This cover closes the belt side of the robot's upper arm, which faces away from the front window and shows through the kiosk's glazed left door when the arm turns to the toppings; 200 a year.

Datum: shoulder axis, x toward the elbow, z = 0 on the arm's flat rim and pointing into the arm, so the cover rises toward −z. The rim is 10 mm wide. Its outline wraps these circles in turn: radius 62 at (128, 56), a hollow of 110 at (126, −118), 55 at (245, 0) and 220 at (112, −109). Tapped M3 holes lie mid-rim at about (137, 112), (252, 56), (193, −24) and (109, 2).

Pulleys at (245, 0) and (113, 56), with their belt, stand 4 mm above the rim and need 4 mm of air. The cover comes off for belt checks. It is wiped daily with food-safe cleaner and carries no load but a hand's. No sharp edges, and screw heads shouldn't stand proud.

A thin, curved shell that people look at every day suits moulding, and ABS takes wiping and knocks. Two mould halves are enough if nothing is undercut.

The shell is 13 mm high with a 2.5 mm wall. Its edge starts 0.5 mm inside the arm's outline, so a small error in either part doesn't leave it overhanging. It rises almost straight for 4 mm and then leans in, 9 mm by the top. That gives draft and a soft edge.

A shallow curved step, 1.5 mm deep, crosses the face, and the inside follows it to keep the wall even. The step's walls lean by 2°, outside and in, since upright ones would drag on the mould and scuff. The roof's inner side is 10.5 mm up, or 9 mm under the step, so the pulleys have at least 5 mm of air.

Each screw sits in a drafted hollow 11.6 mm wide with a 2.5 mm floor and a 3.6 mm hole. A 3 mm head there stays well below the face. The hollow runs straight out through the cover's side. A round one would break out there, as its radius of 5.4 mm is more than the 4.4 mm from its middle to the side, and would leave two edges of about 36°. These are about square.

A square edge is still sharp to a hand, and the step has one too. So every outside edge gets a radius of 0.5 mm, except the foot's, which lies on the rim, and the screw holes', where the heads bear. The rounded edges are all inside corners of the mould's cavity. These are finished with a long-necked ball cutter 1 mm across, which leaves the radius in the steel, so the model draws the edges without it.

The model, in CadQuery:

```python
"""Upper arm belt cover. Its outside edges are drawn sharp: the cutter of the mould's cavity leaves them a radius of 0.5."""

import math
import cadquery as cq

UPPER_ARM = 245
KINK = (128, 56)
UPPER_OUTLINE = [(*KINK, 62), (126, -118, -110), (UPPER_ARM, 0, 55), (112, -109, 220)]
UPPER_COVER_SCREWS = [(138, 116), (250, 53), (194, -22), (108, -2)]
UPPER_CREASE = (-100, -228, 370)
COVER, COVER_CREASE, CREASE_DRAFT = 13, 1.5, 2  # the draft in degrees
COVER_RIM = [(0, -0.5), (4, -0.7), (10, -4), (COVER, -9)]  # height, and how far inside the link's outline
COVER_WALL, COVER_HOLE = 2.5, 3.6
SCALLOP, SCALLOP_FLOOR = 11.6, 2.5


def polar(radius, degrees, centre=(0, 0)):
    return (centre[0] + radius * math.cos(math.radians(degrees)), centre[1] + radius * math.sin(math.radians(degrees)))


def contour(circles, grow=0, z=0):
    """The outline that a belt would take round a chain of circles."""
    circles = [(x, y, r + grow) for x, y, r in circles]
    pairs = list(zip(circles, circles[1:] + circles[:1]))
    normals = [math.degrees(math.atan2(b[1] - a[1], b[0] - a[0]) - math.acos((a[2] - b[2]) / math.dist(a[:2], b[:2]))) for a, b in pairs]
    outline = cq.Workplane("XY", origin=(0, 0, z)).moveTo(*polar(circles[0][2], normals[-1], circles[0]))
    for k, (a, b) in enumerate(pairs):
        sweep = (normals[k] - normals[k - 1]) % 360 - (360 if a[2] < 0 else 0)
        outline = outline.threePointArc(*(polar(a[2], normals[k - 1] + sweep * f, a) for f in (0.5, 1)))
        outline = outline.lineTo(*polar(b[2], normals[k], b))
    return outline.close().val()


def on_rim(circles, points, grow=-5):
    """Moves each point to the middle of the rim that a cover is screwed to, or to the outline grown otherwise."""
    edges = contour(circles, grow).Edges()
    moved = []
    for x, y in points:
        point, vertex = cq.Vector(x, y, 0), cq.Vertex.makeVertex(x, y, 0)
        edge = min(edges, key=lambda e: e.distance(vertex))
        if edge.geomType() == "LINE":
            start, way = edge.startPoint(), edge.tangentAt(0)
            foot = start + way * (point - start).dot(way)
        else:
            centre = edge.arcCenter()
            foot = centre + (point - centre).normalized() * edge.radius()
        moved.append((foot.x, foot.y))
    return moved


def scallops(circles, screws, side, grow):
    """The drafted hollows in which the screws' heads sit, run straight out through the cover's side, or, grown, the bosses under them."""
    low, wide = -1 if grow else SCALLOP_FLOOR, SCALLOP / 2 + grow
    heads = on_rim(circles, screws)
    hollows = []
    for ends in zip(heads, on_rim(circles, heads, 5)):
        sections = [contour([(*end, r) for end in ends], z=side * z) for z, r in ((low, wide - 0.4), (COVER + 1, wide))]
        hollows.append(cq.Solid.makeLoft(sections, True))
    return cq.Workplane("XY").newObject(hollows)


def crease_step(x, y, radius, top, side):
    """Lowers a face inside the crease's circle; the step's wall has draft."""
    low, lean = top - COVER_CREASE, COVER_CREASE * math.tan(math.radians(CREASE_DRAFT))
    return (
        cq.Workplane("XZ", origin=(x, y, 0))
        .polyline([(0, side * low), (radius, side * low), (radius + lean, side * top), (0, side * top)])
        .close()
        .revolve(360, (0, 0, 0), (0, 1, 0))
    )


def cover_shape(circles, screws, crease, side):
    """A side cover's outside: a bevelled rim, a crease across its face and a scallop at each screw."""
    shape = cq.Solid.makeLoft([contour(circles, grow, side * z) for z, grow in COVER_RIM], True)
    return (
        cq.Workplane(obj=shape)
        .cut(crease_step(*crease, COVER, side))
        .cut(scallops(circles, screws, side, 0))
    )


def cover_room(circles, screws, crease, side):
    roof = COVER - COVER_WALL
    levels = ((0, -3), (3.3, -3.2), (8.4, -6), (roof, -9.6))
    room = cq.Solid.makeLoft([contour(circles, grow, side * z) for z, grow in levels], True)
    return (
        cq.Workplane(obj=room)
        .cut(crease_step(*crease[:2], crease[2] + COVER_WALL, roof, side))
        .cut(scallops(circles, screws, side, 2))
    )


circles = UPPER_OUTLINE
screws = UPPER_COVER_SCREWS
crease = UPPER_CREASE
side = -1

holes = (
    cq.Workplane("XY")
    .pushPoints(on_rim(circles, screws))
    .circle(COVER_HOLE / 2)
    .extrude(side * SCALLOP_FLOOR)
)

result = (
    cover_shape(circles, screws, crease, side)
    .cut(cover_room(circles, screws, crease, side))
    .cut(holes)
)
```
